A surgical lamp head needs a carrier that reaches from the upright barrel above it, round one side, to a level barrel at the height of the head's roll axis. Both barrels are 50 mm steel; the carrier leaves the first sideways, 470 mm above the roll axis, and meets the second from above, 470 mm out from the upright axis, with a 4.5 mm cable running inside from one barrel's 16 mm hole to the other's. Everything it reaches round sweeps a ball of 425 mm radius whose centre lies on the roll axis, 45 mm beyond the upright axis, and weight plus a 100 N pull at the far rim bend the lower joint with about 155 N m; 600 a year, wiped with disinfectant.

A square bracket would reach further out and leave corners to clean. A quarter circle of 470 mm radius joins the two barrels directly, and its inner side stays about 31 mm outside the swept ball.

I use S355 steel tube, 32 mm outside with a 2 mm wall. Its section modulus is about 1,330 mm³, so 155 N m gives 116 MPa at the lower joint, a third of yield. The hollow takes the cable without clips.

One constant radius means the tube can be roll bent in a single setting with no bending die of its own. Both ends are coped to 50 mm, so that they sit round the barrels and leave an even gap for the fillet weld. The open ends also vent the tube through the barrels' holes while it is welded.

The part in CadQuery (millimetres):

```python
"""Upper bow. A quarter circle from +z to +x, coped to a sleeve at each end."""

import cadquery as cq

SOCKET_D = 50
BOW_D = 32
BOW_WALL = 2
UPPER_R = 470


def socket(plane, origin):
    return (
        cq.Workplane(plane, origin=origin)
        .circle(SOCKET_D / 2)
        .extrude(BOW_D, both=True)
    )


radius = UPPER_R

result = (
    cq.Workplane("YZ")
    .center(0, radius)
    .circle(BOW_D / 2)
    .circle(BOW_D / 2 - BOW_WALL)
    .revolve(90, (0, -radius, 0), (1, -radius, 0))
    .cut(socket("XY", (0, 0, radius)))
    .cut(socket("YZ", (radius, 0, 0)))
)
```
